A changeover drive is built between two plates 34 mm apart. Design the rear one, which alone locates both solenoids. Sizes count from the shaft axis; all y values apply up and down.

- Shaft bush: 8 mm outside.
- Pillars, M4 screws: (24, 104), (−41, 46).
- Solenoid tabs, 3 wide × 10 high: x −28 and 14, y 66 and 92. Tabs 10 wide × 3 high: x −19 and 5, y 51.5.
- Buffer tab, 5 × 3: x −32, y 39.1 to 42.1, slides outward 3.5.
- Plunger pin, 5 mm: x −7, runs from y 28 to 42 and must stop at 28.
- Detent guides, M2.5 screws from the front: (±34, 13.5).

A circuit board lies in the same plane. Its edge is at x −46 up to y 53, and at x −34 beyond. The case ends at x 44.5 and y 113.5.

A coil pulls with 445 N, and half of that, 223 N, reaches each plate. Yearly number: 5,000.

Everything that this plate locates is a hole or slot in one plane, so I stamp it from 2.5 mm DC01 sheet and zinc it. The tool then fixes all the positions relative to the shaft.

The solenoids' slots are only 0.2 mm longer and 0.3 mm wider than the tabs, because no other part locates the coils. If a single 3 mm tab took the whole 223 N, it would press with 223 / (3 × 2.5) = 30 MPa, which mild steel bears easily.

Two slots 5.2 mm wide let the plunger pins run their 14 mm. Their inner ends stop the pins at y 28, so the plungers need no other rest stop. The buffer slots are 6.5 mm high, for a 3 mm plate that moves 3.5 mm.

The detent guides' screws go into M2.5 threads in the plate itself, which saves nuts behind it. On the left the outline steps from x −45.5 to −33.6, to follow the circuit board.

CAD program (build123d, mm):

```python
"""Rear plate."""

from math import radians, tan
from build123d import *

CUT = Mode.SUBTRACT
ON_PLANE = (Align.CENTER, Align.CENTER, Align.MIN)
SIDES = (-1, 1)
FINE_DRAFT = 0.5
PLATE_THICK = 2.5
PLATE_X = (-33.6, 31)
PLATE_HALF = 112
PLATE_WAIST_X = (-45.5, 44)
PLATE_WAIST_HALF = 52
PILLARS = [(24, -104), (24, 104), (-41, -46), (-41, 46)]
PILLAR_HOLE = 4.3
REAR_BUSH = (6, 8, 12, 3)
GUIDE_SCREW = (34, 13.5)
GUIDE_THREAD = 2.5
COIL_X = -7
COIL_Y = (53, 107)
YOKE_THICK = 3
YOKE_INSIDE = 39
YOKE_TAB = 10
YOKE_TAB_Y = (66, 92)
POLE_TAB_X = 12
REAR_TAB_PLAY = (0.2, 0.3, 0)
PLUNGER_STROKE = 14
PIVOT_Y = 28
PIVOT_PIN = (5, 26)
BUFFER_X = -32
BUFFER_THICK = 3
BUFFER_TAB = 5
BUFFER_TRAVEL = 3.5
BUFFER_PAD = (32, 8, 7.9)
BUFFER_Y = COIL_Y[0] - YOKE_THICK - BUFFER_PAD[2] - BUFFER_THICK


def around(middle, size):
    return middle - size / 2, middle + size / 2


def sided(side, span):
    return side * span[0], side * span[1]


def lean(depth, draft=FINE_DRAFT):
    return depth * tan(radians(draft))


def block(x, y, z, draft=0, mode=Mode.ADD):
    """A rectangle x by y at z[0], extruded to z[1]; it narrows on the way by the draft."""
    by = lean(abs(z[1] - z[0]), draft)
    plane = Plane((sum(x) / 2, sum(y) / 2, z[0]), x_dir=(1, 0, 0), z_dir=(0, -1 if z[1] > z[0] else 1, 0))
    w, h = abs(x[1] - x[0]), abs(y[1] - y[0])
    with Locations(plane):
        Wedge(w, abs(z[1] - z[0]), h, by, by, w - by, h - by, align=(Align.CENTER, Align.MIN, Align.CENTER), mode=mode)


def rounds(points, diameter, z, draft=0, mode=Mode.ADD):
    """Round bosses or holes of that diameter at z[0], narrowing by the draft to z[1]."""
    length = abs(z[1] - z[0])
    with Locations(*[Location((x, y, z[0]), (0 if z[1] > z[0] else 180, 0, 0)) for x, y in points]):
        if draft:
            Cone(diameter / 2, diameter / 2 - lean(length, draft), length, align=ON_PLANE, mode=mode)
        else:
            Cylinder(diameter / 2, length, align=ON_PLANE, mode=mode)


def disc(diameter, z, draft=0, mode=Mode.ADD):
    rounds([(0, 0)], diameter, z, draft, mode)


def prism(points, span, plane=Plane.XY, radius=0, mode=Mode.ADD):
    """A polygon on the plane, extruded over the span along the plane's normal."""
    with BuildSketch(plane.offset(span[0])) as outline:
        with BuildLine():
            Polyline(*points, close=True)
        make_face()
        if radius:
            fillet(outline.vertices(), radius)
    extrude(outline.sketch, span[1] - span[0], dir=plane.z_dir, mode=mode)


def mirrored(points):
    """An outline that is symmetric about X, from its upper half."""
    return [*points, *[(x, -y) for x, y in reversed(points) if y]]


def four(x, y, middle=0):
    return [(sx * x, middle + sy * y) for sx in SIDES for sy in SIDES]


def solenoid_slots(along, across, ahead):
    for side in SIDES:
        block(around(BUFFER_X, BUFFER_TAB + 2 * along), sided(side, (BUFFER_Y - ahead, BUFFER_Y + BUFFER_THICK + BUFFER_TRAVEL)), (0, PLATE_THICK), mode=CUT)
        for leg in SIDES:
            for y in YOKE_TAB_Y:
                block(around(COIL_X + leg * (YOKE_INSIDE + YOKE_THICK) / 2, YOKE_THICK + across), around(side * y, YOKE_TAB + along), (0, PLATE_THICK), mode=CUT)
            block(around(COIL_X + leg * POLE_TAB_X, YOKE_TAB + along), around(side * (COIL_Y[0] - YOKE_THICK / 2), YOKE_THICK + across), (0, PLATE_THICK), mode=CUT)


def frame_plate(left, bush, play):
    """What both plates share; left is the upper half of the outline's left side."""
    waist = PLATE_WAIST_HALF
    prism(mirrored([(PLATE_WAIST_X[1], waist), (PLATE_X[1], waist + 13), (PLATE_X[1], PLATE_HALF), (PLATE_X[0], PLATE_HALF - 3), *left]), (0, PLATE_THICK), radius=2)
    rounds(PILLARS, PILLAR_HOLE, (0, PLATE_THICK), mode=CUT)
    disc(bush[1], (0, PLATE_THICK), mode=CUT)
    solenoid_slots(*play)


with BuildPart() as plate:
    frame_plate([(x, PLATE_WAIST_HALF) for x in (PLATE_X[0], PLATE_WAIST_X[0])], REAR_BUSH, REAR_TAB_PLAY)
    rounds(four(*GUIDE_SCREW), GUIDE_THREAD, (0, PLATE_THICK), mode=CUT)
    with BuildSketch():
        with Locations(*[(COIL_X, side * (PIVOT_Y + PLUNGER_STROKE / 2 + 0.3)) for side in SIDES]):
            SlotCenterToCenter(PLUNGER_STROKE + 0.4, PIVOT_PIN[0] + 0.2, rotation=90)
    extrude(amount=PLATE_THICK, mode=CUT)

result = plate.part
```
